- Brings battery plus to the four motor channels of a speed controller board.
- Datum: the board's centre, on its top face; x forward, y left.
- Pads to feed: two rows along y = ±9.5, from about x = -13 to 12, two channels in each row. The battery's plus pad is at the rear, near x = -13.
- A connector 4.3 mm high stands behind, its front edge at x = -13.8, between y = 6.3 and 8.3.
- Another board lies 6.3 mm above. Between the two, insulated motor leads, 1.7 mm thick, cross over both rows; their undersides come down to about 2 mm above the datum.
- Current: 20 A a channel, with short peaks of 40 A, at up to 16.8 V.
- It must take solder readily by hand.
- 1,000 a year.

Forty amperes run into each row, more than a thin board track should carry. A flat copper U does it: its back lies on the plus pad and its two legs run along the rows.

The section is 1.6 x 1.5 mm, or 2.4 mm². One 26 mm leg then has 0.19 milliohm. Even if all 40 A went to its tip, it would drop under 8 mV and lose 0.3 W. At 1.5 mm high, the bar stays 4.8 mm under the upper board and about 0.5 mm under the motor leads, which set the limit on its height.

The U is laser-cut flat from sheet, with no bends and no tool to pay for, then tinned so that it solders readily. It spans x = -13.6 to 12.4, which leaves 0.2 mm to the connector behind. The two outer corners at the back have a 1 mm radius.

The part in FreeCAD (millimetres):

```python
"""Bus bar. A U that is soldered on the speed controller's plus pad and along both rows of switches."""

import math

import FreeCAD as App
import Part
from FreeCAD import Vector

BUS_X, BUS_Y, BUS_W, BUS_T = (-12.8, 12.4), 9.5, 1.6, 1.5  # middle line of the copper bar that feeds the high switches


def rounded_polygon(corners):
    """A face through corners (x, y, radius)."""
    points = [Vector(x, y, 0) for x, y, r in corners]
    arcs = []
    for i, (x, y, r) in enumerate(corners):
        corner = points[i]
        to_last = (points[i - 1] - corner).normalize()
        to_next = (points[(i + 1) % len(points)] - corner).normalize()
        angle = to_last.getAngle(to_next) / 2
        setback = r / math.tan(angle)
        middle = corner + (to_last + to_next).normalize() * (r / math.sin(angle) - r)
        arcs.append(Part.Arc(corner + to_last * setback, middle, corner + to_next * setback))
    edges = []
    for arc, following in zip(arcs, arcs[1:] + arcs[:1]):
        edges += [arc.toShape(), Part.makeLine(arc.EndPoint, following.StartPoint)]
    return Part.Face(Part.Wire(edges))


(back, tip), half = BUS_X, BUS_W / 2
leg = [(back + half, BUS_Y - half, 0.3), (tip, BUS_Y - half, 0.3), (tip, BUS_Y + half, 0.3), (back - half, BUS_Y + half, 1)]
bar = rounded_polygon([*leg, *((x, -y, r) for x, y, r in reversed(leg))]).extrude(Vector(0, 0, BUS_T))

result = bar
Part.show(result)
```
